Where the cable harness climbs the rover's arm, it needs one firm hold on the lower link. From there back to the deck it hangs in a free loop, so this clamp is where the loop ends.

Measure from the shoulder's axis: x along the link, y up, z out from the link's flat right face. That face has two M4 threads, at (262, -22) and (328, -22). The harness is a braided sleeve, 28 mm thick and soft enough to squeeze by hand. It must pass along x at y 12, with its centre 24 mm off the face. The loop pulls with less than 10 N in any direction, but at every turn of the arm.

A fitter must be able to lay the harness in sideways, since its plugs are already on. Rain and mud reach it. Three a year.

Ten newtons is little, so fitting decides the shape: the harness has to go in sideways and then stay. I use an open ring, printed in PA12, which needs no tooling and gives a little.

Its bore is 27.5 mm, half a millimetre under the harness, so it grips the braid. The mouth is 18 mm wide, and the soft sleeve is pressed through it. The ring's wall is 4.75 mm. It is 55 mm long, which also guides the harness straight along the link.

The ring alone isn't a firm hold. What a hand presses in through the mouth can work out the same way. Along the ring, 10 N at a friction of 0.3 takes 33 N of squeeze, and half a millimetre on so soft a sleeve can't be counted on for that. So the base has two slots for a weatherproof cable tie 4.8 mm wide, on the loop's side of the ring: 6 mm along x and 3 mm wide, at (267, -5) and (267, 29), joined underneath by a groove 6 mm wide and 2 mm deep. Between these slots the harness would hang 5 mm clear of the base, and a tight tie would drag it down over the ring's edge. So the ring's web also runs on beneath it, from x 275 back to x 259, 26 mm wide and up to z 16, hollowed by the same bore. The tie is threaded before the base is screwed down, and drawn tight once the harness lies in the ring. Its two legs press the harness down with the 33 N when each pulls with 17 N, and a hand draws it tighter than that. Straight out from the link, the tie itself carries the 10 N.

A solid web joins the ring to a 5 mm base plate, which lies flat on the link and spreads the pull. Both screws stand below the ring, at y -22, where a key reaches them past the harness. Above the ring the base carries a second, closed barrel with a 15 mm bore.

The model, in FreeCAD:

```python
"""Harness clamp."""

import FreeCAD as App
import Part
from FreeCAD import Vector

ELBOW_1 = (660, 15)  # lower elbow, along and above the lower link from the shoulder
CLEAR = {3: 3.4, 4: 4.5, 5: 5.5, 6: 6.6, 8: 9, 10: 11}
DOWN = Vector(0, 0, -1)
PLUS_X = Vector(1, 0, 0)


def at(points, z=0):
    return [Vector(x, y, z) for x, y in points]


def rods(points, d, length, way):
    """Cylinders that start at the points and run the given way."""
    return [Part.makeCylinder(d / 2, length, Vector(*p), way) for p in points]


def block(xs, ys, zs):
    """A box between the given limits."""
    return Part.makeBox(xs[1] - xs[0], ys[1] - ys[0], zs[1] - zs[0], Vector(xs[0], ys[0], zs[0]))


def prism(points, r, zs):
    """Extrudes an outline of (x, y) between two heights, its upright edges rounded by r."""
    outline = at(points, zs[0])
    solid = Part.Face(Part.makePolygon(outline + outline[:1])).extrude(Vector(0, 0, zs[1] - zs[0]))
    upright = [e for e in solid.Edges if abs(e.Vertexes[0].Z - e.Vertexes[-1].Z) > 1e-3]
    return solid.makeFillet(r, upright)


HARNESS_D = 28


def moved(points, to):
    return [(x + to[0], y + to[1]) for x, y in points]


def from_shoulder(points):
    return [(x - ELBOW_1[0], y - ELBOW_1[1]) for x, y in points]


CLAMP_HOLES = from_shoulder([(262, -22), (328, -22)])
SADDLE_OUT = 24
CLAMP_AT = (300, 12)
TIE_X, TIE_YS, TIE_W = 267, (-5, 29), 6  # slots for the cable tie that holds the harness, on the loop's side of the ring
WEB_BACK, WEB_TOP = 259, 16  # the ring's web runs on so far, to bear the harness under the tie


def saddle(x0, x1, y=0):
    """An open ring along x that the harness snaps into, and that grips it."""
    ring = rods([(x0, y, SADDLE_OUT)], HARNESS_D + 9, x1 - x0, PLUS_X)[0]
    ring = ring.fuse(block((x0, x1), (y - 13, y + 13), (3, SADDLE_OUT)))
    ring = ring.cut(rods([(x0, y, SADDLE_OUT)], HARNESS_D - 0.5, x1 - x0, PLUS_X)[0])
    return ring.cut(block((x0, x1), (y - 9, y + 9), (SADDLE_OUT, 2 * SADDLE_OUT)))


def make_harness_clamp():  # x and y from the shoulder's axis, z from the link's face
    clamp = prism([(238, -38), (338, -38), (338, 50), (262, 52), (238, 22)], 3, (0, 5))
    barrel = (CLAMP_AT[0] - 18, CLAMP_AT[1] + 26, 15)  # a second, smaller way over the harness
    clamp = clamp.fuse(rods([barrel], 23, 42, PLUS_X)[0])
    clamp = clamp.fuse(saddle(CLAMP_AT[0] - 25, CLAMP_AT[0] + 30, CLAMP_AT[1]))
    web = block((WEB_BACK, CLAMP_AT[0] - 25), (CLAMP_AT[1] - 13, CLAMP_AT[1] + 13), (3, WEB_TOP))
    web = web.cut(rods([(WEB_BACK, CLAMP_AT[1], SADDLE_OUT)], HARNESS_D - 0.5, CLAMP_AT[0] - 25 - WEB_BACK, PLUS_X)[0])
    clamp = clamp.fuse(web).removeSplitter()
    tie_xs = (TIE_X - TIE_W / 2, TIE_X + TIE_W / 2)
    for y in TIE_YS:
        clamp = clamp.cut(block(tie_xs, (y - 1.5, y + 1.5), (0, 5)))
    clamp = clamp.cut(block(tie_xs, TIE_YS, (0, 2)))  # the groove in which the tie passes under the base
    holes = rods([barrel], 15, 42, PLUS_X)
    holes += rods(at(moved(CLAMP_HOLES, ELBOW_1), 5), CLEAR[4], 5, DOWN)
    for hole in holes:
        clamp = clamp.cut(hole)
    return clamp.removeSplitter()


result = make_harness_clamp()
Part.show(result)
```
